The screw cap on a 16 litre spray tank needs a seal. The tank tips and sloshes in flight, and what it holds ranges from fertiliser to solvent-based pesticide.

The cap has a flat recess, 59.6 mm across at its roof and 2 mm deep. The neck's rim is a flat ring from 54.8 to 58.8 mm in diameter, on the same axis. With the cap screwed home, 1.6 mm should remain between the recess's roof and the rim. No stop holds it there: cap and neck would meet only at about 0.9 mm. A vent valve, 9 mm across at most, sits in the middle of the cap and must stay free.

The cap comes off at every refill, so the seal has to stay in it without glue, and survive being twisted against the rim each time. 10,000 a year.

A flat ring is enough here: both faces are flat, and the thread draws them together until the hand stops turning. I cut it from 2 mm FKM sheet, because that rubber withstands solvents and oils that would swell cheaper ones. Die cutting needs only a simple tool.

Closed to 1.6 mm, the ring is squeezed by 0.4 mm, a fifth of its thickness. That seals a moulded rim, but whether a hand can do it depends on the rubber's hardness. The rim bears on 357 mm². FKM of 75 Shore A, the usual grade, has a modulus of about 9.4 MPa when squeezed as a ring: 0.2 × 9.4 × 357 = 670 N. With a friction of 0.2 on thread and rim, that takes about 9 Nm at the cap, too much for many hands. At 60 Shore A the modulus is about 4.8 MPa, which gives 340 N and 4.6 Nm, a firm turn. So the sheet must be ordered in 60 Shore A.

The outside is 60 mm, 0.4 mm more than the recess, so the ring grips there and stays in the cap when it is unscrewed. The inside is 52 mm. The recess presses it in to about 51.6 mm. There the rubber thus reaches 1.6 mm inward of the rim and 0.4 mm outward of it, and still covers the whole rim if the cap sits a little off centre. The vent valve stays well clear.

The part in CadQuery (millimetres):

```python
"""Cap gasket."""

import cadquery as cq

SEAL_T = 2
CAP_SEAL = (60, 52)


def ring(outside, inside, high):
    return cq.Workplane("XY").circle(outside / 2).circle(inside / 2).extrude(high)


result = ring(*CAP_SEAL, SEAL_T)
```
